Liquid that runs down inside a disinfection robot's outer skirt must not drip past the deck's edge onto the electronics below; it should run to two notches in the deck, outside x = ±122 and behind y = 55, and leave there. Measured from the mast axis, the skirt's inner face is 271 by 339 mm with its front corners cut off, and the deck's edge stands 2 mm inside it; three 20 mm slotted profile posts pass through at (±73, −152) and (0, 154), the front two in open notches, and four 10 mm spacers stand under the deck at (±126.5, −13) and (±72, 163.5). The skirt is slid on and off for service, the liquid is 6% peroxide, two walls, 2 mm thick, end 2 mm under the deck along x = ±114 from y = 48 to 169, and 20 robots are built a year.

A soft frame under the deck's rim can close the 2 mm gap and leave the space above it as a gutter. I cut it in one piece, so there are no joints to leak, by laser from 3 mm self-adhesive closed-cell EPDM sponge; 20 a year don't pay for a cutting die.

It stands 3 mm out from the deck's edge, so the skirt squeezes it by 1 mm, a third of the free rim, and still slides. The band is 12 mm wide, which leaves 9 mm to stick to the deck. At the notches it ends flush with the deck, so water falls clear, and the band lies over the walls.

Round each post a pad with 5 mm of land follows the profile into its slots, which would otherwise lead water down. A hole of exactly the profile's size would let the sponge touch the post without pressing on it, and water could still creep down. So the outline of each post's hole is set in by 0.3 mm all round, which also makes the tongues 0.6 mm wider than the slots. The spacers' holes are 9.6 mm, so they grip.

CAD program (build123d, mm):

```python
"""Deck seal. One frame; it also closes round the spacers and posts, and reaches into the posts' slots."""

import math
from build123d import *

SIDES = (1, -1)  # the robot's left (+x) and right; its front is -y, and the mast stands on the z axis
HALF_W, FRONT, REAR = 137, -168, 174
NOSE_HALF, CHAMFER_ANGLE = 87, 30
SHOULDER_Y = FRONT + (HALF_W - NOSE_HALF) / math.tan(math.radians(CHAMFER_ANGLE))
NOSE_R, SHOULDER_R, REAR_R = 22, 80, 13.5
SKIN_T = 1.5
DECK_NOTCH_X, DECK_NOTCH_Y = 122, 55  # over the wheels: cooling air leaves here, and spills drain
DECK_SEAL_T, DECK_SEAL_W, DECK_SEAL_LAND = 3, 12, 5  # sponge under the deck's rim presses on the skirt, and makes the gap a gutter to the notches
DECK_SEAL_SQUEEZE, DECK_SEAL_GRIP, DECK_SEAL_POST_GRIP = 1, 0.4, 0.3  # against the skirt, a third of its free rim; on the spacers' diameter; and all round the posts, in their slots too
SKIRT_TAB_HOLE = 10.5
SIDE_TAB_Y = -13
REAR_TAB_X = 72
SPACERS = [(s * (HALF_W - SKIRT_TAB_HOLE), SIDE_TAB_Y) for s in SIDES] + [(s * REAR_TAB_X, REAR - SKIRT_TAB_HOLE) for s in SIDES]
SPACER_D = 10
PROFILE = 20
PROFILE_R = 1.5
SLOT_W = 5.2
LIP = 1.8
SLOT_DEEP = 6.3
SLOT_INSIDE = 11
WEB = 1.5
CORE_D = 4.2
POST_X, FRONT_POST_Y, REAR_POST_Y = 73, -152, 154
POSTS = [(POST_X, FRONT_POST_Y), (-POST_X, FRONT_POST_Y), (0, REAR_POST_Y)]


def plan(inset=0):
    """The outline of the body, set in all round."""
    with BuildSketch() as outline:
        Polygon((HALF_W, REAR), (-HALF_W, REAR), (-HALF_W, SHOULDER_Y), (-NOSE_HALF, FRONT), (NOSE_HALF, FRONT), (HALF_W, SHOULDER_Y), align=None)
        for y, radius in ((REAR, REAR_R), (SHOULDER_Y, SHOULDER_R), (FRONT, NOSE_R)):
            fillet([v for v in outline.vertices() if abs(v.Y - y) < 0.01], radius)
        if inset:
            offset(amount=-inset)
    return outline.sketch


def deck_outline(inset):
    with BuildSketch() as outline:
        add(plan(inset))
        with Locations(*[(s * (DECK_NOTCH_X + 50), DECK_NOTCH_Y + 100) for s in SIDES]):
            RectangleRounded(100, 200, 5, mode=Mode.SUBTRACT)
    return outline.sketch


def profile(inset=0):
    """20 x 20 profile with four slots and a core for M5, its outline set in all round."""
    face, floor, web = PROFILE / 2 - inset, PROFILE / 2 - SLOT_DEEP - inset, (WEB - 2 * inset) / math.sqrt(2)
    mouth, inside, lip = SLOT_W / 2 + inset, SLOT_INSIDE / 2 + inset, LIP - 2 * inset
    half = [(mouth, face), (mouth, face - lip), (inside, face - lip), (inside, inside + web), (floor - web, floor)]
    with BuildSketch() as section:
        RectangleRounded(2 * face, 2 * face, PROFILE_R - inset)
        with PolarLocations(0, 4):
            Polygon(*[(-x, y) for x, y in half], *half[::-1], align=None, mode=Mode.SUBTRACT)
        Circle(CORE_D / 2, mode=Mode.SUBTRACT)
    return section.sketch


outline = deck_outline(SKIN_T - DECK_SEAL_SQUEEZE)
with BuildPart() as seal:
    with BuildSketch():
        add(outline)
        add(Face(outline.wire().offset_2d(-DECK_SEAL_W)), mode=Mode.SUBTRACT)
        with Locations(*POSTS):
            RectangleRounded(PROFILE + 2 * DECK_SEAL_LAND, PROFILE + 2 * DECK_SEAL_LAND, DECK_SEAL_LAND)
            add(Face(profile(DECK_SEAL_POST_GRIP).face().outer_wire()), mode=Mode.SUBTRACT)
        with Locations(*SPACERS):
            Circle(SPACER_D / 2 + DECK_SEAL_LAND)
            Circle((SPACER_D - DECK_SEAL_GRIP) / 2, mode=Mode.SUBTRACT)
        add(outline, mode=Mode.INTERSECT)
    extrude(amount=DECK_SEAL_T)

result = seal.part
```
